The deck is the turning floor of a couch's pit. It carries the lift tower on a slewing ring. Four a year. In mm, x and y from the turning axis:

- Ring's race below: bore Ø620, outside Ø740; eighteen M16 threads on Ø670, at ±7.5, 22.5, 67.5, 82.5, 97.5, 112.5, 127.5, 157.5 and 172.5°.
- Ring's fixed half: a key must reach its M16 heads on Ø780.
- Two gearmotors at radius 474, 180 ± 12.86°: pilot Ø130, four M10 on Ø165.
- Tower foot: M12 at y ±231 for x −200 to 120 every 80, and at (166, ±280), (−261, ±60), (−261, ±180), (233, ±122), (233, ±185); dowels Ø10 at (0, ±231).
- Lift screw's foot bearing, 62 × 16, at (70, 0), free to slide 2.
- Cables rise round (−110, 0); clamp M6 at y ±85.
- Encoder heads at (0, ±444), M5, 26 apart.
- Limit switch, M18, hangs through at (165, 45).
- The deck turns ±110°. Its stop lug, 25 thick, is welded underneath at x −597 to −550, y ±12.5.
- Earth terminals: M5 at (−292, −10) and (−308, −10), on top.
- Tilting moment 24 kN·m.

Everything that turns is located from this one part, so I keep it a flat plate: laser-cut from 25 mm S355, with every seat milled before the tower is bolted on. Only the stop lug is welded to it, and the deck stress-relieved, before that milling, so that the weld cannot pull the seats. A deck welded to its tower would have to be machined underneath 1.2 m of steel.

A disc of radius 385 covers the race. An ear runs out to x = −610 for the two motors and the stop lug, and a bar 50 wide reaches y = ±462 for the encoder heads. Below, a groove 3 deep leaves a pilot of Ø619.85 for the race. The moment pulls its screws with about 4 × 24,000 / (18 × 0.67) = 8 kN, moderate for M16.

Two notches of 30 in the edge come over each head of the fixed ring in turn as the deck is rotated. The bearing's bore is 18 deep for a 16 wide bearing, so the screw can grow. A Ø140 hole passes the cables.

The part in FreeCAD (millimetres):

```python
"""Deck."""

import math
import FreeCAD as App
import Part
from FreeCAD import Vector

PITCH = {3: 0.5, 4: 0.7, 5: 0.8, 6: 1, 8: 1.25, 10: 1.5, 12: 1.75, 14: 2, 16: 2, 18: 2.5}
CLEAR = {3: 3.4, 4: 4.5, 5: 5.5, 6: 6.6, 8: 9, 10: 11, 12: 13.5, 14: 15.5, 16: 17.5}
DOWEL = 10
DOWEL_L = 20
LEAD_IN = 0.5
PLAY = 0.02
PILOT_PLAY = 0.075
PLATE = 25
REGISTER = 3


class LUG:  # ring terminal, DIN 46234
    pitch = 16


RING_SEAT_R = (325, 420)


class SLEW:
    module = 6
    teeth = 140
    pinion = 18
    bore_r = 310
    race_r = 370
    outer_bolt_r = 390
    inner_bolt_r = 335


SLEW_INNER = [s * a for s in (1, -1) for a in (7.5, 22.5, 67.5, 82.5, 97.5, 112.5, 127.5, 157.5, 172.5)]
DECK_R = 385
DECK_EAR = [(-150, 345), (-540, 195), (-610, 40)]
DECK_DUCT = (-110, 70)
KEY_NOTCH = 30
KEY_ANGLE = 97.5
SLEW_ANGLES, SLEW_SEAT = [180 + side * 5 * 360 / SLEW.teeth for side in (1, -1)], (100, 1)
SLEW_MOTORS = [(SLEW.module * (SLEW.teeth + SLEW.pinion) / 2, a) for a in SLEW_ANGLES]


class FOOT:  # pads and opening: x from, x to, half width
    sunk = 1
    pads = [(-280, 235, 250), (146, 235, 315), (146, 255, 210)]
    opening = (-215, 128, 185)
    side_y = 231


TOWER_BACK = -230
SCREW_X = 70
SWITCH_AT = (165, 45)
FOOT_BEARING, FOOT_FLOAT = (30, 62, 16), 2  # 6206: pressed onto the screw, and free to slide in the deck as the screw grows
FOOT_SEAT_R = FOOT_BEARING[1] / 2 + PLAY / 2  # G7
READER_ANGLES = (90, 270)
READER_X = RING_SEAT_R[1] + 12
READER_BOLTS = 26
BUNDLE_BOLTS = [(0, -85), (0, 85)]


class SLEW_MOTOR:
    pilot = (130, 12)
    holes = (165, 10)


def sin(a):
    return math.sin(math.radians(a))


def cos(a):
    return math.cos(math.radians(a))


def polar(r, a):
    return r * cos(a), r * sin(a)


def circle_of(r, count, start=0.0):
    return [polar(r, start + 360 * k / count) for k in range(count)]


def both_sides(points):
    return [(x, side * y) for x, y in points for side in (1, -1)]


def moved(points, x, y=0.0):
    return [(u + x, v + y) for u, v in points]


def above(z, points, frame=App.Placement()):
    return [frame.multVec(Vector(x, y, z)) for x, y in points]


def turned(a):
    return App.Placement(Vector(0, 0, 0), App.Rotation(Vector(0, 0, 1), a))


def bore(part, r, z0, z1, points=((0, 0),)):
    return part.cut([Part.makeCylinder(r, z1 - z0, s) for s in above(z0, points)])


def drill(part, spots, d, depth):
    return part.cut([Part.makeCylinder(d / 2, depth + 0.5, s - Vector(0, 0, depth)) for s in spots])


def tap(part, spots, m, depth):
    """A thread at its major diameter, with the tap drill running on three pitches."""
    part = drill(part, spots, m, depth)
    return drill(part, spots, m - PITCH[m], depth + 3 * PITCH[m])


def seat(part, spots, r, depth):
    """A bore that locates something, with its lead-in."""
    part = drill(part, spots, 2 * r, depth)
    return part.cut([Part.makeCone(r, r + LEAD_IN, LEAD_IN, s - Vector(0, 0, LEAD_IN)) for s in spots])


def profile(*points):
    """Half the section of a round piece, as (radius, z)."""
    corners = [Vector(r, 0, z) for r, z in points]
    return Part.Face(Part.makePolygon(corners + corners[:1]))


def rounded_box(x0, x1, y, r, height):
    """A box from x0 to x1 and y to each side, with its upright edges rounded."""
    box = Part.makeBox(x1 - x0, 2 * y, height, Vector(x0, -y, 0))
    return box.makeFillet(r, [e for e in box.Edges if e.BoundBox.ZLength > height / 2])


def motor_bolts(motor):
    return circle_of(motor.holes[0] / 2, 4, 45)


def slew_inner_bolts():
    return [polar(SLEW.inner_bolt_r, a) for a in SLEW_INNER]


def earth_spots(at):
    """The earth comes in on one screw, and goes on from another."""
    return [at.multVec(Vector(0, side * LUG.pitch / 2, 0)) for side in (1, -1)]


def ring_reader_bolts():
    return [s for a in READER_ANGLES for s in above(PLATE, [(READER_X + 12, y * READER_BOLTS / 2) for y in (-1, 1)], turned(a))]


DECK_EARTH = App.Placement(Vector(TOWER_BACK - 70, -10, PLATE), App.Rotation(Vector(0, 0, 1), 90))
DECK_GROOVE = (SLEW.bore_r - PILOT_PLAY, SLEW.race_r + 3)  # the seat of the ring's race, round a pilot


def slew_motors():
    return [polar(r, a) for r, a in SLEW_MOTORS]


def deck_clamps():
    return both_sides([(80, 140), (0, 285), (-170, 140), (-330, 210)])


def foot_plan(height, grow=0.0):
    """The tower's foot: a frame under its four walls."""
    pads = [rounded_box(x0 - grow, x1 + grow, y + grow, 10 + grow, height) for x0, x1, y in FOOT.pads]
    x0, x1, y = FOOT.opening
    opening = rounded_box(x0 + grow, x1 - grow, y - grow, 10 - grow, height)
    return pads[0].multiFuse(pads[1:]).removeSplitter().cut(opening)


def foot_bolts():
    """Beside and behind the tower, and in front of it."""
    return both_sides([*((x, FOOT.side_y) for x in range(-200, 121, 80)), (166, 280), (-261, 60), (-261, 180)]), both_sides([(233, 122), (233, 185)])


def foot_dowels():
    return both_sides([(0, FOOT.side_y)])


def deck_plan(height):
    corners = above(0, DECK_EAR + [(x, -y) for x, y in reversed(DECK_EAR)])
    ear = Part.Face(Part.makePolygon(corners + corners[:1])).extrude(Vector(0, 0, height))
    ear = ear.makeFillet(30, [e for e in ear.Edges if e.BoundBox.ZLength > height / 2 and e.CenterOfMass.x < -DECK_R])
    disc = Part.makeCylinder(DECK_R, height)
    arms = rounded_box(-25, 25, READER_X + 30, 8, height)
    plan = ear.multiFuse([disc, arms]).removeSplitter()
    plan = bore(plan, KEY_NOTCH / 2, 0, height, circle_of(SLEW.outer_bolt_r, 2, KEY_ANGLE))
    return bore(plan, DECK_DUCT[1], 0, height, [(DECK_DUCT[0], 0)])


(pilot, outer), (seat_r, sunk) = DECK_GROOVE, SLEW_SEAT
deck = deck_plan(PLATE)
groove = profile((pilot - LEAD_IN, 0), (outer, 0), (outer, REGISTER), (pilot, REGISTER), (pilot, LEAD_IN))
deck = deck.cut(groove.revolve(Vector(0, 0, 0), Vector(0, 0, 1), 360))
deck = bore(deck, seat_r, PLATE - sunk, PLATE, slew_motors())
deck = seat(deck, above(PLATE - sunk, slew_motors()), SLEW_MOTOR.pilot[0] / 2 + PILOT_PLAY, PLATE)
deck = deck.cut(foot_plan(FOOT.sunk, 2).translated(Vector(0, 0, PLATE - FOOT.sunk)))
deck = drill(deck, above(PLATE, sum(foot_bolts(), [])), 12, PLATE)
deck = drill(deck, above(PLATE - FOOT.sunk, foot_dowels()), DOWEL, DOWEL_L / 2 + 0.5)
deck = seat(deck, above(PLATE, [(SCREW_X, 0)]), FOOT_SEAT_R, FOOT_BEARING[2] + FOOT_FLOAT)
deck = bore(deck, FOOT_BEARING[1] / 2 - 4, 0, PLATE, [(SCREW_X, 0)])
deck = drill(deck, above(PLATE, slew_inner_bolts()), CLEAR[16], PLATE)
deck = drill(deck, above(PLATE, [p for at in slew_motors() for p in moved(motor_bolts(SLEW_MOTOR), *at)]), 10, PLATE)
deck = drill(deck, above(PLATE, [SWITCH_AT]), PLATE, PLATE)
deck = drill(deck, ring_reader_bolts(), CLEAR[5], PLATE)
deck = drill(deck, above(PLATE, moved(BUNDLE_BOLTS, DECK_DUCT[0])), 6, PLATE)
deck = drill(deck, above(PLATE, deck_clamps()), CLEAR[6], PLATE)
deck = tap(deck, earth_spots(DECK_EARTH), 5, 10)

result = deck.removeSplitter()
Part.show(result)
```
